- Houses cameras and electronics on a head that travels along a boom over crops: dust, dew, rain.
- Datum: front face of the carrying plate, on the boom's middle. y along the boom, z up, d forward.
- Plate: M4 threads at (±68, -47), (±68, 56); 176 wide.
- Two cameras hang below, each on two M3 screws 45 apart along y, with a cable between: (d 21, y -8) and (d 61, y -22).
- A standard hobby servo looks out of the +y end, its axis at d 57, z 20.
- A 40 mm fan sits at the -y end, d 42.5, z 8. It needs a washable filter; no rain may enter.
- A lid with a gasket closes the top at z 46.
- Beyond the -y end 40 mm is free.
- About 0.4 kg inside, moved at 0.5 m/s.
- 12 a year.

The brief asks for a shell with lugs, a cowl, ledges and upstands, twelve times a year. Nylon powder printing makes these in one piece without tools or supports. Walls are 3 mm; the box is 176 wide and 85 deep.

- Lugs above and below reach the plate's screws, so they stay outside the sealed room.
- The cowl over the fan is open only at the bottom, so air must turn upward and rain stays out. Foam 12 mm thick lies between two pairs of ledges and can be pinched out.
- Air and any water leave by five slots in the floor at the other end, away from the cameras.
- The cameras' cable holes have upstands 8 mm high, so water on the floor does not run into them.
- A thickened frame, 7 mm deep, gives the servo's tapping screws enough nylon. Its window leaves 0.3 mm round the servo, which the ears cover only at the ends, so the servo is bedded in non-setting sealant to keep rain out.
- The rim ends 0.4 mm below the lid, to squeeze a 0.5 mm gasket.

The model, in FreeCAD:

```python
"""Camera box. The origin lies 59 mm behind the plate's front face, and x points backward: d = -59 - x."""

import math
import FreeCAD as App
import Part
from FreeCAD import Vector

HEAD_HALF = 88
HEAD_BACK = -51
HEAD_PLATE_T = 8
BOX_FRONT, BOX_HALF, BOX_BOTTOM, BOX_TOP, BOX_WALL = -144, HEAD_HALF, -34, 46, 3
BOX_SCREWS = [(y, z) for y in (-68, 68) for z in (-47, 56)]
LID_SCREWS = [(x, y) for x in (HEAD_BACK - HEAD_PLATE_T - 6, BOX_FRONT + 6) for y in (6 - BOX_HALF, BOX_HALF - 6)]
COWL_HALF, COWL_OUT, COWL_LOW, COWL_EAVES, COWL_WALL, COWL_FILTER, COWL_LEDGE = 24, 14, -26, 32, 2, 12, 1.5
OUTLET_Y, UPSTAND = range(52, 81, 7), 8
TILT_X = -116
TILT_Z = 20
GASKET_GAP = 0.4
SERVO_L, SERVO_W, SERVO_AXIS = 40.4, 20, 10.1  # standard hobby servo
SERVO_HOLES = [(SERVO_AXIS - SERVO_L / 2 + u, v) for u in (-24.75, 24.75) for v in (-5, 5)]
CLEAR = {3: 3.4, 4: 4.5, 5: 5.5, 6: 6.6, 8: 9}
PILOT = 2.4
X, Y, Z = Vector(1, 0, 0), Vector(0, 1, 0), Vector(0, 0, 1)


def rectangle(x0, x1, y0, y1, r=0):
    return [(x0, y0, r), (x1, y0, r), (x1, y1, r), (x0, y1, r)]


def outline(corners):
    """A face through corners (u, v) or (u, v, radius)."""
    points = [Vector(c[0], c[1], 0) for c in corners]
    ends, arcs = [], []
    for i, c in enumerate(corners):
        p = points[i]
        r = c[2] if len(c) > 2 else 0
        if not r:
            ends.append((p, p))
            arcs.append(None)
            continue
        a = (points[i - 1] - p).normalize()
        b = (points[(i + 1) % len(points)] - p).normalize()
        half = a.getAngle(b) / 2
        middle = p + (a + b).normalize() * (r / math.sin(half) - r)
        start, end = p + a * (r / math.tan(half)), p + b * (r / math.tan(half))
        ends.append((start, end))
        arcs.append(Part.Arc(start, middle, end).toShape())
    edges = []
    for i, arc in enumerate(arcs):
        edges.append(Part.LineSegment(ends[i - 1][1], ends[i][0]).toShape())
        if arc:
            edges.append(arc)
    return Part.Face(Part.Wire(edges))


def slab(place, corners, thick):
    solid = outline(corners).extrude(Vector(0, 0, thick))
    solid.Placement = place
    return solid


def flat(z=0):
    return App.Placement(Vector(0, 0, z), App.Rotation())


def along(x=0):
    """The plane of y and z at x; it extrudes toward +x."""
    return App.Placement(Vector(x, 0, 0), App.Rotation(Y, Z, X))


def block(x0, x1, y0, y1, z0, z1):
    return Part.makeBox(abs(x1 - x0), abs(y1 - y0), abs(z1 - z0), Vector(min(x0, x1), min(y0, y1), min(z0, z1)))


def disc(d, start, reach):
    """A cylinder from start, as long as the vector reach."""
    return Part.makeCylinder(d / 2, reach.Length, start, reach)


def drilled(body, points, d, reach):
    return body.cut([disc(d, p, reach) for p in points])


def slot(x, y, z, length, width, depth):
    r = width / 2
    s = length / 2 - r
    a, b = Vector(x - s, y - r, z), Vector(x + s, y - r, z)
    c, d = Vector(x + s, y + r, z), Vector(x - s, y + r, z)
    wire = Part.Wire([
        Part.LineSegment(a, b).toShape(),
        Part.Arc(b, Vector(x + s + r, y, z), c).toShape(),
        Part.LineSegment(c, d).toShape(),
        Part.Arc(d, Vector(x - s - r, y, z), a).toShape(),
    ])
    return Part.Face(wire).extrude(Vector(0, 0, depth))


HEAD_FACE = HEAD_BACK - HEAD_PLATE_T
CAMERA_X = (HEAD_FACE + BOX_FRONT) / 2
BOX_PLAN = [(HEAD_FACE, -BOX_HALF), (HEAD_FACE, BOX_HALF), (BOX_FRONT, BOX_HALF, 6), (BOX_FRONT, -BOX_HALF, 6)]
DEPTH_CAMERA_AT, SPECTRAL_AT = (-80, -8), (-120, -22)
TILT_SERVO = App.Placement(Vector(TILT_X, BOX_HALF, TILT_Z), App.Rotation(Vector(-1, 0, 0), Z, Y))
HEAD_FAN = Vector(CAMERA_X, BOX_WALL - BOX_HALF, 8)

w, rim = BOX_WALL, BOX_TOP - GASKET_GAP
box = slab(flat(BOX_BOTTOM), BOX_PLAN, rim - BOX_BOTTOM)
box = box.cut(slab(flat(BOX_BOTTOM + w), rectangle(BOX_FRONT + w, HEAD_FACE - w, w - BOX_HALF, BOX_HALF - w, 3), BOX_TOP - BOX_BOTTOM))
box = box.fuse(block(HEAD_FACE - 8, HEAD_FACE, -BOX_HALF, BOX_HALF, rim - 4, rim)).removeSplitter()  # carries the gasket past the lugs
for y, z in BOX_SCREWS:  # lugs
    root, tip = (rim, z + 7) if z > 0 else (BOX_BOTTOM, z - 7)
    box = box.fuse(slab(along(HEAD_FACE - w), [(y - 8, root), (y - 8, tip, 4), (y + 8, tip, 4), (y + 8, root)], w)).removeSplitter()
box = drilled(box, [Vector(HEAD_FACE, y, z) for y, z in BOX_SCREWS], CLEAR[4], X * -w)
lid_points = [Vector(x, y, rim) for x, y in LID_SCREWS]
for p in lid_points:
    box = box.fuse(disc(8, p, Z * -12)).removeSplitter()
box = drilled(box, lid_points, PILOT, Z * -10)

inside = TILT_SERVO * flat(-7)
box = box.fuse(slab(inside, rectangle(SERVO_AXIS - SERVO_L - 9, SERVO_AXIS + 9, -11, 11), 7)).removeSplitter()
box = box.cut(slab(inside, rectangle(SERVO_AXIS - SERVO_L - 0.3, SERVO_AXIS + 0.3, -SERVO_W / 2 - 0.3, SERVO_W / 2 + 0.3), 7))
box = drilled(box, [TILT_SERVO.multVec(Vector(u, v, 0)) for u, v in SERVO_HOLES], PILOT, Y * -7)

cowl = []
for inset in (0, COWL_WALL):  # a cowl over the fan, which draws its air from below through the filter
    out, eaves = -BOX_HALF - COWL_OUT + inset, COWL_EAVES - inset
    cowl.append(slab(along(CAMERA_X - COWL_HALF + inset), [(-BOX_HALF, COWL_LOW), (out, COWL_LOW), (out, eaves, 3), (-BOX_HALF, eaves + (COWL_OUT - inset) / 2)], 2 * (COWL_HALF - inset)))
box = box.fuse(cowl[0].cut(cowl[1])).removeSplitter()
for z in (COWL_LOW, COWL_LOW + COWL_LEDGE + COWL_FILTER):  # ledges under and over the filter
    for s in (-1, 1):
        ledge = block(CAMERA_X + s * COWL_HALF, CAMERA_X + s * (COWL_HALF - COWL_WALL - 3), -BOX_HALF - COWL_OUT, -BOX_HALF, z, z + COWL_LEDGE)
        box = box.fuse(ledge).removeSplitter()
for p in [HEAD_FAN + Vector(i * 16, -w, k * 16) for i in (-1, 1) for k in (-1, 1)]:  # wells for the fan's screws
    box = box.fuse(disc(9, p, Y * -COWL_OUT)).removeSplitter()
    box = box.cut(disc(6.4, p, Y * -COWL_OUT))
    box = drilled(box, [p], CLEAR[3], Y * w)
box = drilled(box, [HEAD_FAN], 35, Y * -w)

box = box.cut([slot(CAMERA_X, y, BOX_BOTTOM, 60, 2.5, w) for y in OUTLET_Y])  # air and water leave downward, away from the cameras
for (x, y), pitch in ((DEPTH_CAMERA_AT, 45), (SPECTRAL_AT, 45)):
    box = drilled(box, [Vector(x, y + s * pitch / 2, BOX_BOTTOM + w) for s in (-1, 1)], CLEAR[3], Z * -w)
    box = box.fuse(disc(16, Vector(x, y, BOX_BOTTOM), Z * (w + UPSTAND))).removeSplitter()
    box = box.cut(disc(12, Vector(x, y, BOX_BOTTOM), Z * (w + UPSTAND)))

result = box.removeSplitter()
Part.show(result)
```
